This is the core of a hand-cranked hose reel, running through its drum. Take the rear end plate's rear face as zero and measure forward. The two 3 mm end plates have 25.4 mm holes, and their outer faces are at 0 and 364 mm. At the rear a 21.8 mm spigot, 30 mm long, enters up to a 25 mm shoulder at zero and is fixed for good. At the front a removable 22 mm crank shaft enters as far as 344 mm; it has 6.2 mm cross holes at 379 and 395 mm, square to each other. A bush around that shaft, centred at 431 mm, ends at 416.75 mm and may shift up to 10 mm towards the reel. The crank gives 19 N m, from a hand's 100 N on a grip centred at 563.5 mm, and the front bush carries 225 N, or 2.5 kN off a kerb. One is needed for each of 20,000 reels a year, for outdoor use.

Steady torque and bending are modest, so stock S235 tube, 25 × 1.5 mm, does the job. It passes through the 25.4 mm plate holes for welding, and its 22 mm bore takes the spigot with 0.2 mm of play.

The bush may come 10 mm nearer, so the tube stops at 406.75 mm. The front 66 mm is reamed to 22.2 mm to give the crank shaft a sliding fit, and ends 3 mm beyond the shaft's tip. Reaming follows welding, which would otherwise distort the socket, and the socket is masked from the powder.

Two 6.2 mm cross holes match the shaft's. They are a close fit for M6 bolts, which squeeze the thin tube onto the shaft so that friction carries the torque.

At the inner bolt hole 225 N × 52 mm on 400 mm³ gives 29 MPa. The hand's 100 N, 184.5 mm further forward, adds at most 46, which makes 75 against a yield of 235. The kerb's 2.5 kN gives 325 if the shaft inside takes no share: to be tested.

The part in CadQuery (millimetres):

```python
"""Stem. Its front end is at z = 0 and z runs to the rear, so the brief's zero is at z = 406.75.

The sizes in y run to the rear too, with the brief's zero at y = 399.
"""

import cadquery as cq

ARCH_Y = -32
RING_Y = (42, 392)
SPOKE_D = 8
PLATE_T = 3
STEM_D, STEM_WALL, STEM_SOCKET = 25, 1.5, (22.2, 66)  # reamed for the crank shaft
STEM_BOLTS, STEM_HOLE = ((4, 90), (20, 180)), 6.2  # y, and angle from the crank arm; close holes for M6
FRONT_FREE = 10  # from the front bush to the stem: the shaft slides there as the frames' bends vary and flex
BUSH_FLANGE = (49, 3)
SEAT_W = 22.5
DRUM_Y, DRUM_L = RING_Y[0] - SPOKE_D / 2, RING_Y[1] - RING_Y[0] + SPOKE_D
REEL_END = DRUM_Y + DRUM_L + PLATE_T
BUSH_HALF = SEAT_W / 2 + BUSH_FLANGE[1]
STEM_Y = ARCH_Y + BUSH_HALF + FRONT_FREE
STEM_HOLES = [(y - STEM_Y, angle) for y, angle in STEM_BOLTS]


def ring(d, bore, length, holes=()):
    """A straight tube or a washer on z = 0, with close cross holes for M6 bolts."""
    piece = cq.Workplane("XY").circle(d / 2).circle(bore / 2).extrude(length)
    for z, angle in holes:
        hole = (
            cq.Workplane("YZ", origin=(0, 0, z))
            .circle(STEM_HOLE / 2)
            .extrude(d, both=True)
            .rotate((0, 0, 0), (0, 0, 1), -angle)
        )
        piece = piece.cut(hole)
    return piece


stem = ring(STEM_D, STEM_D - 2 * STEM_WALL, REEL_END - STEM_Y, STEM_HOLES)
stem = stem.cut(cq.Workplane("XY").circle(STEM_SOCKET[0] / 2).extrude(STEM_SOCKET[1]))

result = stem
```
